- Purpose: turn the drive unit of a driverless truck about its upright steering axis, ±90°, at 45° a second.
- Datum: the steering axis, and z up from the drive gearbox's top flange.
- Gearbox: spigot of 129.98 mm rising through the part; eight M10 threads on a 165 mm circle.
- Slewing bearing: the inner ring, 130 mm bore, sits at z 25 and is held by the same eight screws. The fixed outer ring starts at z 30 and is 280 mm across.
- Pinion: 17 teeth, module 3, 20°, its axis 171 mm from the steering axis, from z −2 to 27.
- Torque about the steering axis: 400 N m rated, 700 N m peak.
- Low above the floor, with dust and little grease.
- 300 a year.

A centre distance of 171 mm at module 3 makes 114 teeth in all, so the ring has 97 and the ratio is 5.7. The pitch circle is 291 mm.

The peak torque puts 700 / 0.1455 = 4.8 kN on the teeth. With a face 25 mm wide and a form factor of about 0.45, bending is 4,800 / (25 × 3 × 0.45) = 142 MPa, which 42CrMo4 carries easily. The pinion overlaps the face by 2 mm at both ends, so height errors cost no contact.

The blank is turned to 296.9 mm with a 130 mm bore that centres on the gearbox spigot, and drilled with eight 11 mm holes. The teeth are then hobbed right through, as nothing stands in the hob's way. They are cut 0.2 mm thin for backlash. The finish is oiled black, since paint would spoil the clamped faces.

The part in CadQuery (millimetres):

```python
"""Ring gear."""

import math
import cadquery as cq

MODULE = 3
RING_TEETH = 97
BACKLASH = 0.2
RING_Z = (290, 315)
RING_BORE = 130
SLEW_PCD = (165, 250)
CLEAR = {10: 11}


def gear(teeth, width):
    """Involute spur teeth of 20 degrees, the first on +x."""
    pressure, pitch = math.radians(20), MODULE * teeth / 2
    base, root, tip = pitch * math.cos(pressure), pitch - 1.25 * MODULE, pitch + MODULE
    start = max(base, root)

    def spot(r, tooth, side):
        roll = math.acos(min(base / r, 1))
        half = (math.pi * MODULE / 2 - BACKLASH) / (2 * pitch) + math.tan(pressure) - pressure - math.tan(roll) + roll
        angle = 2 * math.pi * tooth / teeth + side * half
        return r * math.cos(angle), r * math.sin(angle)

    middle = 0.6 * start + 0.4 * tip
    profile = cq.Workplane("XY").moveTo(*spot(start, 0, -1))
    for tooth in range(teeth):
        profile = (
            profile.threePointArc(spot(middle, tooth, -1), spot(tip, tooth, -1))
            .lineTo(*spot(tip, tooth, 1))
            .threePointArc(spot(middle, tooth, 1), spot(start, tooth, 1))
        )
        if tooth < teeth - 1:
            profile = profile.lineTo(*spot(start, tooth + 1, -1))
    return profile.close().extrude(width)


def ring_gear_blank(width):
    return (
        cq.Workplane("XY")
        .circle((MODULE * (RING_TEETH + 2) - 0.1) / 2)
        .circle(RING_BORE / 2)
        .extrude(width)
        .faces("|Z")
        .edges()
        .chamfer(0.5)
        .faces(">Z")
        .workplane(origin=(0, 0, width))
        .polarArray(SLEW_PCD[0] / 2, 0, 360, 8)
        .hole(CLEAR[10])
    )


width = RING_Z[1] - RING_Z[0]
result = ring_gear_blank(width).intersect(gear(RING_TEETH, width))
```
